Schools will use this belt axis, so fingers must be kept from the drive pulley at its motor end. Take the rail's end and the centre line of its side slot as datum, and depth from the rail's front face.
- The rail is 20 mm deep, with its top 10 mm above the centre line and its foot 70 mm below. The slot takes an M5 nut.
- Behind it lies a motor plate 3 mm thick, 39.5 mm high and reaching 42 mm outward. The motor, which gets hot, is behind that.
- The pulley's axis is 22 mm out. Its flanges are 22 mm across, and its 16 mm hub stands 1.5 mm in front of the rail's face.
- The belt leaves toward the rail, up to 11.7 mm above the centre line.
- No gap over 5 mm may lead to the pulley.
- It comes off with one screw and reaches at most 50 mm outward. 300 a year.

This is a one-piece hood, printed face down in ASA. At 300 a year a mould would not pay, and ASA keeps its shape beside a hot motor.

The hood is 45 mm high with 2.2 mm walls that reach back round the motor plate's rim and stop 0.4 mm short of the motor. A 28 mm window lets the belt out. It ends 4 mm above the rail, too low for a finger, and clears the belt by 2 mm.

The 3 mm face lies on the rail's front. Since the hub stands 1.5 mm beyond that plane, a recess 20 mm across and 2 mm deep makes room for it. A tab runs 13.5 mm along the rail and takes the one M5 screw, in a 5.5 mm hole. Two ribs inside, on the upper and lower walls 22 mm out, stand on the motor plate, so the screw cannot tip the hood.

The ring groove in the face, 0.4 mm deep, is decoration.

The model, in build123d:

```python
"""Motor cover."""

from build123d import *

RAIL_W = 20
PLATE_LAP = 40  # the end plate, here the motor plate, laps the rail by this; it also lets the cuts run out past the hood
MOTOR_OUT = 22
COVER_H = 45
COVER_WALL = 2.2
COVER_FACE = 3
COVER_DEPTH = 25.6
COVER_EDGE = 0.5
COVER_CORNER = 1
COVER_END_WALL = 2  # toward the rail
WINDOW_H = 28  # for both runs of the belt, however an end plate sits in its screws' play
COVER_HOLE = 5.5
TAB_H = 21
TAB_R = 1.5
MOTOR_COVER = dict(root=-1.5, end=45.5, radius=6, corner=1, tab=-13.5, screw=-6, post=MOTOR_OUT)  # outward from the rail's end
COVER_GAP = 0.5  # lower wall to the rail's end
COVER_PLAY = 0.4  # walls toward the rail to the end plate
POST = (3, 3.5)  # a rib on the upper and on the lower wall stands on the motor plate
RECESS_D = 20  # for the pulley's hub and the shaft's end
RECESS_DEPTH = 2
RING_D = 33
RING_W = 0.8
RING_LAND = 0.8  # two lands tie the disc to the face in the first layers
RING_DEPTH = 0.4
DOWN = (Align.CENTER, Align.CENTER, Align.MAX)


def cover(way, root, end, radius, corner, tab, screw, post):
    """A hood over the end plate's rim, with a window for the belt. Its face is z = 0; way * x runs outward from the rail's end, and -y is up."""
    inside, foot = end - COVER_WALL, max(root, COVER_GAP)
    room_h, room_r = COVER_H - 2 * COVER_WALL, max(radius - COVER_WALL, COVER_CORNER)
    with BuildPart() as hood:
        with BuildSketch() as face:
            Polygon(*[(way * x, way * y) for x, y in ((root, -COVER_H / 2), (end, -COVER_H / 2), (end, COVER_H / 2), (root, COVER_H / 2),
                                                      (root, TAB_H / 2), (tab, TAB_H / 2), (tab, -TAB_H / 2), (root, -TAB_H / 2))], align=None)
            for x, r in ((end, radius), (tab, TAB_R), (root, corner)):
                fillet([v for v in face.vertices() if abs(v.X - way * x) < 1e-6], r)
        extrude(amount=COVER_DEPTH)
        chamfer(hood.edges().group_by(Axis.Z)[0] + hood.edges().group_by(Axis.Z)[-1], COVER_EDGE)
        with BuildSketch(Plane.XY.offset(COVER_FACE)):  # the room for the pulley, and the window
            with Locations((way * (inside + foot + COVER_END_WALL) / 2, 0)):
                RectangleRounded(inside - foot - COVER_END_WALL, room_h, room_r)
            Rectangle(PLATE_LAP, WINDOW_H)
            with Locations((way * (COVER_GAP - PLATE_LAP) / 2, COVER_H / 2)):  # the lower walls stop short of the rail
                Rectangle(COVER_GAP + PLATE_LAP, COVER_H)
        extrude(amount=COVER_DEPTH, mode=Mode.SUBTRACT)
        with BuildSketch(Plane.XY.offset(COVER_FACE + RAIL_W - COVER_PLAY)):  # the walls toward the rail clear the end plate
            Rectangle(PLATE_LAP, room_h)
        extrude(amount=COVER_DEPTH, mode=Mode.SUBTRACT)
        with BuildSketch(Plane.XY.offset(COVER_DEPTH)):  # lead-in for the plate's rim
            with Locations((way * (inside - PLATE_LAP) / 2, 0)):
                RectangleRounded(inside + PLATE_LAP + 2 * COVER_EDGE, room_h + 2 * COVER_EDGE, room_r + COVER_EDGE)
        extrude(amount=-2 * COVER_EDGE, taper=45, mode=Mode.SUBTRACT)
        with BuildSketch(Plane.XY.offset(COVER_FACE)):  # the cover rests on these ribs and on its tab
            with Locations(*[(way * post, side * (room_h - POST[1]) / 2) for side in (-1, 1)]):
                Rectangle(*POST)
        extrude(amount=RAIL_W)
        with Locations((way * screw, 0, COVER_FACE)):
            Hole(COVER_HOLE / 2)
    return hood.part


shell = cover(-1, **MOTOR_COVER)
with BuildPart() as hood:
    add(shell)
    with Locations((-MOTOR_OUT, 0, COVER_FACE)):
        Cylinder(RECESS_D / 2, RECESS_DEPTH, align=DOWN, mode=Mode.SUBTRACT)
    with BuildSketch():
        with Locations((-MOTOR_OUT, 0)):
            Circle(RING_D / 2)
            Circle(RING_D / 2 - RING_W, mode=Mode.SUBTRACT)
            Rectangle(RING_LAND, 2 * RING_D, mode=Mode.SUBTRACT)
    extrude(amount=RING_DEPTH, mode=Mode.SUBTRACT)

result = hood.part
```
